Each driven axis of an outdoor camera head needs a housing that is bonded into an 82 mm barrel bore, 84 mm deep, with a face 88 across, and that holds a frameless motor and two bearings in line; thirty are needed a year. Measured from the barrel's face toward the cap, it takes a 72 x 9 bearing from -6.5, a 74 x 40 stator from 9 (its windings reach from 3.5 to 54.5 and are 68.4 across), a 76 mm bearing carrier from 55.5 to 66, a 75 mm circuit board at 74 and a 77 mm cap that ends at 87 and is sealed in its bore by a 1.5 mm O-ring at 85, while the shaft's 83 mm collar turns in front of the bearing from -9, carries a lip seal that rubs on the housing at -6.5, 82 across, and its 88 mm flange begins at -11. A harness with its plug leaves sideways at 62 through 22 x 12, past a notch 22 wide in the bearing carrier, on one of the three axes the 2 mm index pin of a lock on the shaft's flange enters on the same side at -3.5 with two 3 mm stop pins 63° to either side of it, the motor gives 8.7 N m, and a crash stop puts up to 19 kN on a bearing.

Everything in this housing shares one axis, so it is turned from thick aluminium tube. The bore steps down from the cap: 77 for the cap, 76 for the bearing carrier, 74.05 for the stator, then a 70 mm shoulder that lets the windings through. The front bearing has its own seat, 71.98, on the other side of that shoulder. 19 kN on 72 x 9 mm is 29 MPa, which the alloy carries.

The body is 81.9 across, which leaves 0.05 mm a side for adhesive, and its wall round the stator is 3.9 mm. An 88 mm ring seats on the barrel's face and is thick enough for the index hole and the two stop pins. An 84 mm recess in its front surrounds the shaft's collar as a labyrinth against rain, and its floor is turned smooth for the lip seal behind it.

Warming the housing by 40 K opens the bearing seat by 0.07 mm, so it slips over the bearing without force. The harness port is a milled slot.

A 0.5 mm chamfer opens the bore to 78 at the cap's end, so the cap's O-ring, which stands 0.3 mm a side over the bore and is 77.6 across, starts inside the chamfer and is squeezed by its slope.

The part in CadQuery (millimetres):

```python
"""Motor housing. It is bonded into its barrel in a jig, which clocks the port by the lock's hole."""

import math
import cadquery as cq

BARREL_D, BARREL_L, BARREL_BORE = 88, 84, 82
RING_T = 10
RIM_T = 3
PIN_D = 3
PIN_L = 10
PIN_OUT = 5
MAZE_D = 84
FRONT_BEARING, FRONT_Z = (55, 72, 9), -6.5  # 71811
MOTOR_D = 74
MOTOR_Z = 9
SHIELD_D = 76
SHIELD_Z = 55.5
DRIVER_Z = 74
CAP_D = 77
PORT_W = 22
PORT_H = 12
PORT_Z = 62
LOCK_W = 22
LOCK_GAP = 0.8
LOCK_Z = -3.5
RANGES = {"roll": (-45, 45), "idler": (-90, 60)}  # from level; at their ends the lock's block meets a rubber sleeve on a pin, which saves the harness
SLEEVE_D = 6
PRESS = 0.02  # interference of the bearings' fixed rings, on the diameter


def drilled(point, d, depth):
    """A hole that ends in the drill's point."""
    return (
        cq.Workplane("XY", origin=point)
        .polyline([(0, 0), (0, d / 2), (-depth, d / 2), (-depth - 0.3 * d, 0)])
        .close()
        .revolve(360, (0, 0), (1, 0))
    )


def turned(*points):
    """A round piece from the (radius, z) or (radius, z, chamfer) of its half section."""
    outline = []
    for i, (r, z, *size) in enumerate(points):
        corner = cq.Vector(r, z)
        if size:
            for beside in (points[i - 1], points[(i + 1) % len(points)]):
                outline.append(corner + (cq.Vector(*beside[:2]) - corner).normalized() * size[0])
        else:
            outline.append(corner)
    return cq.Workplane("XZ").polyline(outline).close().revolve(360, (0, 0), (0, 1))


FRONT_SHOULDER = FRONT_BEARING[1] / 2 - 1
STOP_PAST = math.degrees(sum(math.asin(size / (BARREL_D + 2 * LOCK_GAP)) for size in (LOCK_W, SLEEVE_D)))  # from the lock's middle to the pin that it touches


def stop_pins(joint):
    """The angles at which the pins stand on the housing's ring."""
    low, high = RANGES[joint]
    return [low - STOP_PAST, high + STOP_PAST]


def housing_blank(joint, *bore):
    """The outside, the cap's and the front bearing's seats and the holes for lock and stops, round a bore that is given from the cap downward."""
    r, body, top = BARREL_D / 2, BARREL_BORE / 2 - 0.05, BARREL_L + RIM_T
    bearing, back = (FRONT_BEARING[1] - PRESS) / 2, FRONT_Z + FRONT_BEARING[2]
    housing = turned(
        (MAZE_D / 2, -RING_T, 0.3), (r, -RING_T, 0.5), (r, 0), (body, 0), (body, top, 0.5), (CAP_D / 2, top, 0.5), *bore,
        (FRONT_SHOULDER, back), (bearing, back), (bearing, FRONT_Z, 0.3), (MAZE_D / 2, FRONT_Z),
    )
    housing = housing.cut(drilled((r, 0, LOCK_Z), 2.2, 3))
    pin_hole = cq.Workplane("YZ", origin=(r, 0, LOCK_Z)).circle(PIN_D / 2).extrude(-(PIN_L - PIN_OUT + 1))
    for angle in stop_pins(joint):
        housing = housing.cut(pin_hole.rotate((0, 0, 0), (0, 0, 1), angle))
    return housing


stator = MOTOR_D / 2 + 0.025
housing = housing_blank(
    "roll",
    (CAP_D / 2, DRIVER_Z), (SHIELD_D / 2, DRIVER_Z - 2), (SHIELD_D / 2, SHIELD_Z),
    (stator, SHIELD_Z, 0.3), (stator, MOTOR_Z), (FRONT_SHOULDER, MOTOR_Z),
)
port = cq.Workplane("YZ", origin=(0, 0, PORT_Z)).slot2D(PORT_W, PORT_H).extrude(BARREL_D)

result = housing.cut(port)
```
